- Closes one side of a guard under a trolley, where a drive chain runs round an axle. It keeps most crop waste out.
- Datum: the axle's centre line at the chassis underside.
- The axle is 25.4 mm thick, turns, and lies 36.5 mm below the underside. It is already in its bearings when the complete guard is lifted on from below.
- The guard's skid has its outer face 77 mm below the underside over a 50 mm flat, centred on the axle. From there it ramps up at 45 degrees to both ends.
- The cheek joins the skid's edge along that whole line. Nothing may hang lower than the skid.
- Loads: knocks from debris. Damp surroundings.
- Two per trolley, 600 a year.

The axle is in place first, so a round hole can't be used. The cheek has a slot open at the top, and slips up past the axle with the guard.

The slot is 35.4 mm wide, which leaves 5 mm beside and below the turning shaft. It stays open for 24 mm above the shaft, so fingers aren't kept out there. Its rounded end reaches 54 mm below the chassis, so nearly 23 mm of plate remains under it to hold the two halves together.

The outline follows the skid: 50 mm long at the bottom, 202 mm at the top, with 45 degree sides for a continuous weld. The top edge stops 1 mm below the chassis, so the cheek can't hold the guard off its seat.

I cut it flat from 1.9 mm S235 by laser. It has no bends, and the same piece fits either side.

CAD program (CadQuery, mm):

```python
"""Guard cheek. Closes a side of the chain guard, and slips over the axle."""

import cadquery as cq

SKIN = 1.9
SHAFT = 25.4
BLOCK_H = 36.5
GUARD_H = 75
GUARD_FLAT = 50
GUARD_L = GUARD_FLAT + 2 * GUARD_H


def plate(outline, t, holes=(), radius=0):
    """A cut plate on z = 0; holes are (diameter, points)."""
    piece = cq.Workplane("XY").polyline(outline).close().extrude(t)
    if radius:
        piece = piece.edges("|Z").fillet(radius)
    for d, points in holes:
        piece = piece.cut(cq.Workplane("XY").pushPoints(points).circle(d / 2).extrude(t))
    return piece


top, bottom = GUARD_L / 2 + 1, GUARD_FLAT / 2
cheek = plate([(-bottom, -GUARD_H - SKIN), (bottom, -GUARD_H - SKIN), (top, -1), (-top, -1)], SKIN, radius=1)
slot = cq.Workplane("XY").slot2D(2 * BLOCK_H + SHAFT + 10, SHAFT + 10, 90).extrude(SKIN)
cheek = cheek.cut(slot)

result = cheek
```
